This upright forms the right wall of a bathroom cabinet 660 mm high and 135 mm deep, and carries the door. Depths are from its front edge, heights from its lower end: top and bottom panels, 16 mm thick, meet it flush on 8 mm dowels at depths 21 and 85, heights 8 and 652, 11 mm in; a 3 mm back enters 5.5 mm at depth 107; 5 mm shelf pegs, 7.5 long, sit at depths 20 and 84, heights 230, 262, 294, 422, 454 and 486; and three 35 mm hinge cups, 11.8 deep, centre at depth 22.5, heights 105, 330 and 555, with screws at depth 28.5, 24 above and below. A hanger takes 400 N through an 8 mm peg, 10 long, at depth 96 and screws at 51 and 79, all at height 637.6, while a wall rail behind depth 123, heights 544 to 617, may reach 11 mm past the inner face. Steam is constant; 20,000 are needed yearly, without edge-banding.

The hinge cups set the thickness. Their 12 mm bores leave 4 mm in a 16 mm board, and the 13 mm screw pilots leave 3 mm. MDF is chosen because paint can seal its routed edges, so no edge-banding is needed.

All holes are blind and enter from the inner face, so the outside stays plain. Dowel and hanger-peg holes are 8 mm across and 12 deep, which leaves room for glue under an 11 mm dowel end. Shelf holes are 5 x 8 mm.

The back's groove is 3.6 mm wide and 6 deep, giving a 3 mm sheet room for paint and scatter. It stops short of both ends and so does not show from above or below.

At the rear edge a pocket 11 mm deep, from height 518 to 630, clears the wall rail when the cabinet is shifted sideways or levelled. It leaves 5 mm of board outside.

The part in CadQuery (millimetres):

```python
"""Right side. The inner face lies on z = 0, the front edge at x = 0 and the lower end at y = 0; depth runs toward -x."""

import cadquery as cq

HEIGHT = 660
DEPTH = 135
BOARD = 16
BACK_Y, BACK_T = 107, 3
GROOVE_W = 3.6
GROOVE_DEPTH = 6
DOWEL_D = 8
DOWEL_YS = (21, 85)
DOWEL_IN_SIDE, DOWEL_ROOM = 11, 1
DOWELS = [(y, z) for z in (BOARD / 2, HEIGHT - BOARD / 2) for y in DOWEL_YS]
PILOT_D, PILOT_DEPTH = 2.5, 13
SHELF_ZS = (262, 454)
PEG_D, PEG_PITCH, PEG_YS, PEG_HOLE_DEPTH = 5, 32, (20, 84), 8
HINGE_PITCH = 225
HINGE_ZS = [HEIGHT / 2 + i * HINGE_PITCH for i in (1, 0, -1)]
BORE_D, BORE_DEPTH, BORE_Y = 35, 12, 22.5  # standard 35 mm cup bore, K = 5
CUP_SCREW_PITCH, CUP_SCREW_OFFSET = 48, 6  # standard 48/6 drilling pattern
HANGER_Z = 626.5
CORE_UP = 15.3
CORE_BOSS_R = 4.2
CORE_SCREWS = (51, 79)
CORE_PEG_Y = 96
CORE_BOSS_Z = CORE_UP - CORE_BOSS_R
RELIEF_Y, RELIEF_ZS, RELIEF_DEPTH, RELIEF_R = 120, (518, 630), 11, 6.5  # room in the sides for the wall plate's ends
RIGHT = -1


def side_holes(hand):
    """Blind holes in a side's inner face: (diameter, depth, places), with x as hand times the depth from the front edge and y as height."""
    holes = [
        (DOWEL_D, DOWEL_IN_SIDE + DOWEL_ROOM, [*DOWELS, (CORE_PEG_Y, HANGER_Z + CORE_BOSS_Z)]),
        (PEG_D, PEG_HOLE_DEPTH, [(y, z + i * PEG_PITCH) for y in PEG_YS for z in SHELF_ZS for i in (-1, 0, 1)]),
        (PILOT_D, PILOT_DEPTH, [(y, HANGER_Z + CORE_BOSS_Z) for y in CORE_SCREWS]),
    ]
    if hand == RIGHT:
        holes[2][2].extend((BORE_Y + CUP_SCREW_OFFSET, z + i * CUP_SCREW_PITCH / 2) for z in HINGE_ZS for i in (1, -1))
        holes.append((BORE_D, BORE_DEPTH, [(BORE_Y, z) for z in HINGE_ZS]))
    return [(d, depth, [(hand * y, z) for y, z in places]) for d, depth, places in holes]


GROOVE_Y = BACK_Y + BACK_T / 2
GROOVE_L = HEIGHT - 2 * (BOARD - GROOVE_DEPTH) + GROOVE_W
hand = RIGHT

relief = (
    cq.Sketch()
    .rect(2 * (DEPTH - RELIEF_Y), RELIEF_ZS[1] - RELIEF_ZS[0])
    .vertices()
    .fillet(RELIEF_R)
)

side = (
    cq.Workplane("XY")
    .moveTo(hand * DEPTH / 2, HEIGHT / 2)
    .rect(DEPTH, HEIGHT)
    .extrude(-BOARD)
    .moveTo(hand * GROOVE_Y, HEIGHT / 2)
    .slot2D(GROOVE_L, GROOVE_W, 90)
    .cutBlind(-GROOVE_DEPTH)
    .moveTo(hand * DEPTH, sum(RELIEF_ZS) / 2)
    .placeSketch(relief)
    .cutBlind(-RELIEF_DEPTH)
)
for d, depth, places in side_holes(hand):
    side = side.pushPoints(places).circle(d / 2).cutBlind(-depth)

result = side
```
